Two joints, left and right, connect the link and the pedal of a floor lock. This part is the pin of one joint. Distances are from the outer face of the link's cheek.

- Cheek: 3 mm steel with a 6.2 mm hole. The pin must sit fast in it.
- Pedal arm: 3 mm steel with an 8.2 mm hole, outside the cheek. It turns about 100 degrees against the cheek at every setting and must never be pinched. Up to 1 mm of side play is allowed.
- Behind the cheek a fixed tube passes, 4.9 mm from the datum face. The pin must not touch it.
- Load: 780 N across the pin, from the arm.
- Life: 20 settings a day for five years, greased, indoors. The joint is never taken apart.
- Quantity: 40,000 a year, two per lock.

A shouldered rivet separates the two duties: the shank is fixed in the cheek and the arm turns on the shoulder. The shoulder is 8 mm in diameter and 3.8 mm long for a 3 mm arm, so riveting cannot pinch the arm and 0.8 mm of play stays. The head is 11.5 mm across and 2 mm high.

The 6 mm shank ends in a hollow tail, bored 4.2 mm, which is rolled over behind the cheek to 8.5 mm. A hollow tail sets with less force than a solid one, which protects the shoulder. It stands only 1 mm high and passes the tube with 0.9 mm to spare.

With the arm out against the head, its centre is 2.3 mm from the cheek: 780 x 2.3 / 21.2 = 85 MPa in the shank. C10C suits both the cold heading and the rolling over. The rivet is zinc plated before it is set.

The model, in CadQuery:

```python
"""Knee rivet."""

import cadquery as cq

END_PLAY = 0.4  # on each side of the pedal arm
SHEET = 3
RIVET_HEAD_D, RIVET_HEAD_H = 11.5, 2
SHOULDER_D, SHANK_D, TAIL_D, TAIL_H, TAIL_BORE, TAIL_DEPTH = 8, 6, 8.5, 1, 4.2, 1.8
SHOULDER_L = SHEET + 2 * END_PLAY

floor = TAIL_DEPTH - TAIL_H - SHEET

# The shoulder ends at z = 0, on the cheek; the tail is rolled over inside it.
rivet = (
    cq.Workplane("XY")
    .circle(SHOULDER_D / 2).extrude(SHOULDER_L)
    .faces(">Z").workplane().circle(RIVET_HEAD_D / 2).extrude(RIVET_HEAD_H)
    .faces("<Z").workplane().circle(SHANK_D / 2).extrude(SHEET)
    .faces("<Z").workplane().circle(TAIL_D / 2).extrude(TAIL_H)
    .faces("<Z").workplane().hole(TAIL_BORE, TAIL_DEPTH)
)

result = (
    rivet
    .faces(">Z").edges().fillet(0.5)
    .faces("<Z").edges().fillet(0.3)
    # under the head: its rim and the corner at the shoulder
    .edges("%CIRCLE").filter(lambda e: abs(e.Center().z - SHOULDER_L) < 0.01).fillet(0.2)
    # floor of the tail bore
    .edges("%CIRCLE").filter(lambda e: abs(e.Center().z - floor) < 0.01).fillet(0.5)
)
```
